A machine bed stands on welded feet. Each foot is an upright plate on a floor plate, and two of these parts brace the corner between them.

- Datum: the corner line where the upright's outer face meets the floor plate's top.
- The upright is 200 mm wide and rises 270 mm. The floor plate runs 130 mm out from it.
- The two braces stand with their mid-planes 84 mm either side of the foot's middle.
- Keep clear of M12 flange bolts in the upright, 50 mm either side of the middle, and of M24 anchors 130 mm either side, 65 mm out.
- A fillet weld with legs of about 7 mm runs along the corner.
- The foot carries up to 14 kN down from the upright. The floor pushes back at mid-plate, about 65 mm out.
- Machine hall, coolant mist.
- 480 a year.

The 14 kN on a 65 mm lever gives 0.91 kN m, so each brace takes about 455 N m. I make it a triangle of 15 mm S235, 110 mm along the floor plate and 250 mm up the upright. That leaves 20 mm on both plates to run the weld round its ends.

Its narrowest section, from the inner corner to the sloping edge, is about 98 mm deep. There the stress is 455,000 / (15 × 98² / 6) = 19 MPa, so plain mild steel is enough.

The inner corner is cut off by 10 mm to pass over the weld between the two plates. Both tips end in 15 mm lands instead of points, which would burn away in welding. At 15 mm thickness the inner face stays 13 mm from the bolts' flanges.

It is a flat profile, so the laser cuts it complete. It is painted with the welded foot.

The part in FreeCAD (millimetres):

```python
"""Gusset, drawn lying flat: from the corner line, x runs out along the floor plate and y up the upright; z is its thickness."""

import FreeCAD as App
import Part
from FreeCAD import Vector

GUSSET_DEPTH = 110
GUSSET_HEIGHT = 250
GUSSET_THICKNESS = 15
GUSSET_LAND = 15


def make_gusset():
    points = [
        Vector(10, 0, 0),
        Vector(GUSSET_DEPTH, 0, 0),
        Vector(GUSSET_DEPTH, GUSSET_LAND, 0),
        Vector(GUSSET_LAND, GUSSET_HEIGHT, 0),
        Vector(0, GUSSET_HEIGHT, 0),
        Vector(0, 10, 0),
    ]
    outline = Part.makePolygon(points + points[:1])
    return Part.Face(outline).extrude(Vector(0, 0, GUSSET_THICKNESS))


result = make_gusset()
Part.show(result)
```
